- Carries one end of a tilting ring, with its bearing and, on one side, its drive.
- Datum: the top of the base, on which the post is welded. The underside of the head plate on top is 1152.8 mm above it.
- A brace, 80 mm square, meets one side at 45° low down. On the post without the drive, two more meet front and back.
- Small brackets are welded to its faces.
- Vertical load: 1.7 kN. On the drive side it acts 220 mm in front of the post.
- Loading the machine adds 613 N m in the same direction. No brace is possible in front of that post, since the ring's parts swing through the space.
- Head plate and base member are both 90 mm wide where they meet the post.
- Painted after welding; dry room.
- Quantity: two a year.

The unbraced direction decides the section. The offset weight gives 1700 × 0.22 = 374 N m, and loading brings it to 987 N m. Square tube of 90 × 90 × 3 mm has a modulus of about 28 000 mm³, so it bears 35 MPa.

Stiffness matters more. With 987 N m the top moves about 2.5 mm, but only while the machine is being loaded. The steady 374 N m leans it 0.9 mm, which lining up takes out.

The width matches both neighbours, so the welds run along full edges. S235 tube sawn square to 1152.8 mm needs no other shaping.

Head plate and base close the tube at both ends, so one 6 mm hole, 90 mm above the foot, lets hot air out during welding.

The model, in build123d:

```python
"""Post."""

import math
from collections import namedtuple
from build123d import *

AXIS_Z = 1385
PITCH = {3: 0.5, 4: 0.7, 5: 0.8, 6: 1, 8: 1.25, 10: 1.5, 12: 1.75, 16: 2}
VENT = 6  # vents of welded hollows
TUBE, TUBE_CORNER = 90, 6
TUBE_WALL = 3
BASE_TOP = 155
PILLOW_H = 57.2
HEAD_T = 20
HEAD_TOP = AXIS_Z - PILLOW_H
POST_L = HEAD_TOP - HEAD_T - BASE_TOP
Bore = namedtuple("Bore", "at along d depth kind blind sink pitch", defaults=("plain", False, 0, 0))  # kind: plain, tap or ream
UP = (0, 0, 1)


def sin(a):
    return math.sin(math.radians(a))


def cos(a):
    return math.cos(math.radians(a))


def tan(a):
    return math.tan(math.radians(a))


def facing(at, z, x=None):
    return Location(Plane(at, x_dir=x, z_dir=z))


def core_size(hole):
    """The drill for a tapped hole."""
    return round(hole.d - (hole.pitch or PITCH[hole.d]) + 0.001, 1)


def core_depth(hole):
    """How far the full diameter of a blind tapped hole's drill goes."""
    return hole.depth + 3 * PITCH[hole.d]


def drill(holes):
    """Cuts the holes into the part being built; a blind one ends in the drill's point."""
    for hole in holes:
        rim = [(0, 0), (hole.sink / 2, 0), (hole.d / 2, (hole.sink - hole.d) / 2)] if hole.sink else [(0, 0), (hole.d / 2, 0)]
        rim.append((hole.d / 2, hole.depth))
        if hole.blind and hole.kind == "tap":
            rim += [(core_size(hole) / 2, hole.depth), (core_size(hole) / 2, core_depth(hole))]
        elif hole.blind and hole.kind == "ream":
            rim += [(hole.d / 2 - 0.1, hole.depth), (hole.d / 2 - 0.1, hole.depth + 1)]
        rim.append((0, rim[-1][1] + hole.blind * rim[-1][0] / tan(59)))
        add(facing(hole.at, hole.along) * Solid.revolve(half_section(rim), 360, Axis.Z), mode=Mode.SUBTRACT)


def half_section(points):
    """The face that a turned piece is revolved from: (radius, z) points."""
    return Face(Wire.make_polygon([(r, 0, z) for r, z in points]))


def box_section(w, h, wall, corner=0):
    with BuildSketch() as face:
        if corner:
            RectangleRounded(w, h, corner)
            RectangleRounded(w - 2 * wall, h - 2 * wall, corner - wall, mode=Mode.SUBTRACT)
        else:
            Rectangle(w, h)
            Rectangle(w - 2 * wall, h - 2 * wall, mode=Mode.SUBTRACT)
    return face.sketch


def sawn(section, start, end, mitres=(0, 0)):
    """A length of stock along z; a mitre leans its cut toward +z on the +x side."""
    with BuildPart() as bar:
        extrude(Pos(0, 0, start - TUBE) * section, amount=end - start + 2 * TUBE, dir=UP)
        split(bisect_by=Plane((0, 0, start), z_dir=(-sin(mitres[0]), 0, cos(mitres[0]))), keep=Keep.TOP)
        split(bisect_by=Plane((0, 0, end), z_dir=(-sin(mitres[1]), 0, cos(mitres[1]))), keep=Keep.BOTTOM)
    return bar.part


POST_HOLES = [Bore((0, TUBE / 2, TUBE), (0, -1, 0), VENT, TUBE_WALL)]

with BuildPart() as post:
    add(sawn(box_section(TUBE, TUBE, TUBE_WALL, TUBE_CORNER), 0, POST_L))
    drill(POST_HOLES)

result = post.part
```
